A small battery must stay put on a steel ledge in a vehicle that jolts over rocks and tilts 30° any way. The datum is the centre of its footprint on the ledge, z up.

The battery is 151 long in x, 95 wide in y and 65 high, and weighs 1.4 kg. Its plastic case must not touch metal at the sides or top: sponge pads go there, 5 mm thick and pressed to 3.4. Plugs and a socket stick out of both y faces, between x 40 and 60 on either side. The ledge has two M5 threads, at x ±93.9, y 0, and nothing else to fix to.

The place is dry. The battery has to come out for replacement with one common tool. We make three vehicles a year, with one each.

There are only two screws, both on the x axis, so a plain strap would leave the battery free to slide out along y. I add two lips that fold down from the top over the y faces. One sheet then holds the battery in every direction, and two screws release it.

The strap is 157.8 mm long and 68.4 high inside: the battery plus the pressed pads. The lips stand 3.4 mm off its sides for the same reason. They reach down 30 mm, enough for a pad. They are 60 mm wide, from x -30 to 30, and so stay 10 mm clear of the plugs.

For 1.4 kg, 2 mm galvanised sheet is ample, and the dry place asks for no further coating. The cross-shaped blank is laser cut and folded, feet first. The 24 mm feet have 5.5 mm holes for the screws.

CAD program (OpenSCAD, mm):

```openscad
// Control battery strap. Its two lips keep the battery from sliding out sideways.

$fn = 96;
eps = 0.01;

GASKET_SET = 3.4;
TRAY_T = 2;
TRAY_R = 2;
CELL_PLAY = GASKET_SET;
STRAP_W = 30;
STRAP_FOOT = 24;
CELL_L = 151;
CELL_W = 95;
CELL_H = 65;
CELL_SPAN = CELL_L + 2 * CELL_PLAY;
CELL_ROOM = CELL_H + CELL_PLAY;
CELL_LIP = 30;
CELL_HOLE = CELL_SPAN / 2 + STRAP_FOOT - 9;
CLEAR_M5 = 5.5;  // ISO 273, medium

// Unit vector to the right of the run from a to b.
function right(a, b) = let (d = b - a) [d.y, -d.x] / norm(d);

// Arc round the corner p between a and b, at a depth into the metal.
function bend(a, p, b, thick, radius, depth) =
    let (
        m = right(a, p),
        n = right(p, b),
        turn = atan2(m.x * n.y - m.y * n.x, m * n),
        side = sign(turn),
        centre = p + (m + n) / (1 + m * n) * (side > 0 ? -radius : radius + thick),
        r = side > 0 ? radius + depth : radius + thick - depth,
        start = atan2(side * m.y, side * m.x),
        steps = $fn / 4
    )
    [for (i = [0 : steps])
        let (angle = start + turn * i / steps)
        centre + r * [cos(angle), sin(angle)]];

// One side of the sheet, at a depth into the metal.
function skin(points, thick, radius, depth) =
    let (last = len(points) - 1)
    concat(
        [points[0] + right(points[0], points[1]) * depth],
        [for (i = [1 : last - 1])
            each bend(points[i - 1], points[i], points[i + 1], thick, radius, depth)],
        [points[last] + right(points[last - 1], points[last]) * depth]
    );

// The section of a bent sheet: one face runs through the points, the metal lies to their right, radius is inside each bend.
module bent_section(points, thick, radius) {
    face = skin(points, thick, radius, 0);
    back = skin(points, thick, radius, thick);
    polygon(concat(face, [for (i = [len(back) - 1 : -1 : 0]) back[i]]));
}

// A strap or hood of hat section along x, span and high inside.
module hat(span, high, wide, spots, hole, thick = TRAY_T) {
    x = span / 2 + thick;
    top = high + thick;
    foot = span / 2 + STRAP_FOOT;
    difference() {
        rotate([90, 0, 0])
            linear_extrude(wide, center = true)
                bent_section([[-foot, thick], [-x, thick], [-x, top], [x, top], [x, thick], [foot, thick]], thick, thick);
        for (spot = spots)
            translate([spot.x, spot.y, -eps])
                cylinder(h = thick + 2 * eps, d = hole);
    }
}

y = CELL_W / 2 + CELL_PLAY + TRAY_T;
top = CELL_ROOM + TRAY_T;

union() {
    hat(CELL_SPAN, CELL_ROOM, 2 * STRAP_W, [[-CELL_HOLE, 0], [CELL_HOLE, 0]], CLEAR_M5);
    rotate([90, 0, 90])
        linear_extrude(2 * STRAP_W, center = true)
            bent_section([[-y, top - CELL_LIP], [-y, top], [y, top], [y, top - CELL_LIP]], TRAY_T, TRAY_R);
}
```
